A rolling element for a double-row, self-aligning gearbox bearing. Each bearing takes 40, which makes 800,000 a year.

Measured from the line of contact, which passes through the element's middle:
- Outer raceway: a sphere of 58.5 mm radius
- Inner raceway: hollow, also 58.5 mm in radius along the element, ending 3.7 mm each side of the line
- Distance between raceways on the line: 12.03 mm, of which 0.03 mm is to stay free
- End stops: a pocket floor at 4.6 mm, and on the other side a shoulder at 4.65 mm that reaches to within 4.1 mm of the element's axis
- Pocket bore: 12.2 mm

Load on the worst element is about 1.8 kN in steady running and 5 kN in shocks. The load must not bear on the ends. Oil reaches 100 °C.

The raceways leave room for a 12 mm barrel, and the end stops for a length of 9 mm with 0.1 and 0.15 mm of play.

The profile keeps load off the ends. Over the middle 4 mm its radius is 56.5 mm, 0.966 of the raceways', so contact begins at the centre and spreads. Beyond that it falls away at R30, which leaves about 0.025 mm of gap where the corners begin. Those 1 mm corners start 3.6 mm from the middle, just inside the raceway's end. The flat end still reaches 4.9 mm from the axis, so the shoulder overlaps it by 0.8 mm.

The material is 100Cr6 at about 62 HRC. At 800,000 a year the blank is cold headed from wire, and the barrel shape leaves its die without undercut. After hardening, ends, barrel and corners are ground, then the roller is tumbled and superfinished. Sorting by diameter sets the 0.03 mm of free play.

CAD program (OpenSCAD, mm):

```openscad
// Roller.

$fn = 96;

ROLLER_D = 12;
ROLLER_L = 9;
ROLLER_CORNER = 1;
BARREL_R = 56.5;  // a little under the raceways' radius,
BARREL_ARC = 2;   // for so many degrees each way from the middle
DROP_R = 30;      // from there the barrel falls away faster, which keeps the load off the ends

// The point of an arc at an angle in degrees.
function on_arc(center, radius, angle) = center + radius * [cos(angle), sin(angle)];

// The points of an arc after its start, up to and including its end.
function arc(center, radius, start, end, steps) =
    [for (i = [1:steps]) on_arc(center, radius, start + (end - start) * i / steps)];

// The same point in the lower half of the section.
function below(point) = [point[0], -point[1]];

// the drop's arc runs on tangentially from the barrel's
barrel_center = [ROLLER_D / 2 - BARREL_R, 0];
drop_center = on_arc(barrel_center, BARREL_R - DROP_R, BARREL_ARC);

// the corner's arc touches the drop and the end face
corner_z = ROLLER_L / 2 - ROLLER_CORNER;
drop_end_angle = asin((corner_z - drop_center[1]) / (DROP_R - ROLLER_CORNER));
corner_center = on_arc(drop_center, DROP_R - ROLLER_CORNER, drop_end_angle);

// the upper half of the section, from the middle to the end face
upper = concat(
    arc(barrel_center, BARREL_R, 0, BARREL_ARC, 8),
    arc(drop_center, DROP_R, BARREL_ARC, drop_end_angle, 8),
    arc(corner_center, ROLLER_CORNER, drop_end_angle, 90, 24)
);

rotate_extrude()
    polygon(concat(
        [[0, -ROLLER_L / 2]],
        [for (i = [len(upper) - 1:-1:0]) below(upper[i])],
        [[ROLLER_D / 2, 0]],
        upper,
        [[0, ROLLER_L / 2]]
    ));
```
